Where the rod leaves a gas-charged car damper, oil and gas must stay in and dirt must stay out. Heights are from the underside of the steel cover that carries the seal.

- Cover: 3 mm thick, 30 mm hole. The seal is fixed to it for life.
- Rod: 21.94 mm, hard chromed, 166 mm strokes
- Below: a pocket of 37.5 mm diameter with a flat floor at -7 mm. Oil creeps up into it along the rod. A drain in its side wall, centred at -5.5 mm, leads to the reserve, where gas stands at 5 to 7.6 bar.
- Creeping oil must reach the drain, but gas must not get back to the rod.
- A garter spring of 1.6 mm cord and 25.6 mm mean diameter, measured free, is available.
- Above: a fixed plate at 5 mm.
- 50,000 a year.

Three jobs need three lips, moulded in one piece of nitrile rubber, which stands oil, and vulcanised onto the cover.

The dust lip points up and wipes the rod; it ends at 4.5 mm, clear of the plate. The oil lip points down, with a groove for the garter spring behind it, which stretches the spring to 27 mm mean diameter, so its grip doesn't rest on the rubber alone. Both are moulded at 21.1 mm, which gives about 0.4 mm of squeeze on each side of the rod.

The check lip stands further out and flares toward the pocket's floor. It is moulded 0.4 mm longer than the pocket is deep, so it always bears on the floor. Oil from the rod side lifts it and runs to the drain; gas from outside presses it down.

The rubber wraps the edge of the cover's hole and grips both faces. The mould parts inside the bore between the two rod lips, away from their edges.

The model, in CadQuery:

```python
"""Rod seal. Vulcanised onto the cover, and drawn as moulded: a dust lip above, a sprung oil lip below, and a check lip that keeps the gas away from the rod."""

import cadquery as cq

ROD_D = 22
ROD_PLAY = 0.1
ROD_R = (ROD_D - ROD_PLAY) / 2
COVER_T = 3
COVER_HOLE = 30
SEAL_H = 7
SEAL_LIP = 0.4
SEAL_SKIN = 1
DUST_H = 4.5
CHECK_LIP_R = 16
GARTER_R, GARTER_Z, GARTER_CORD, GARTER_BEDDED = 13.5, -4, 1.6, 0.1

r, hole, top, lip, floor = ROD_R, COVER_HOLE / 2, COVER_T + SEAL_SKIN, CHECK_LIP_R, -SEAL_H - SEAL_LIP
dust_lip = [(r + 0.9, 2), (r - SEAL_LIP, DUST_H - 0.5), (r, DUST_H), (r + 0.8, DUST_H), (r + 2.5, COVER_T - 0.2), (hole - 0.7, top)]
bond = [(hole + 2, top), (hole + 2.2, COVER_T), (hole, COVER_T), (hole, 0), (lip + 1.2, 0)]
check_lip = [(lip + 1.1, GARTER_Z), (lip + 2.3, floor + 0.4), (lip + 1.4, floor), (lip, GARTER_Z - 0.3), (lip, -SEAL_SKIN)]
oil_lip = [(GARTER_R, -SEAL_SKIN), (GARTER_R - 0.4, GARTER_Z + 1.5), (GARTER_R + 0.2, GARTER_Z - 1), (GARTER_R, GARTER_Z - 1.8),
           (r + 0.8, GARTER_Z - 1.8), (r - SEAL_LIP, GARTER_Z - 0.4), (r + 0.6, -1.5)]

# the roots of the lips are rounded
root_heights = (COVER_T - 0.2, -SEAL_SKIN)
seal = (
    cq.Workplane("XZ")
    .polyline(dust_lip + bond + check_lip + oil_lip)
    .close()
    .revolve(360, (0, 0, 0), (0, 1, 0))
    .edges("%CIRCLE")
    .filter(lambda e: any(abs(e.Center().z - z) < 0.01 for z in root_heights))
    .fillet(0.5)
)

garter = (
    cq.Workplane("XZ")
    .moveTo(GARTER_R, GARTER_Z)
    .circle(GARTER_CORD / 2 - GARTER_BEDDED)
    .revolve(360, (0, 0, 0), (0, 1, 0))
)

result = seal.cut(garter)
```
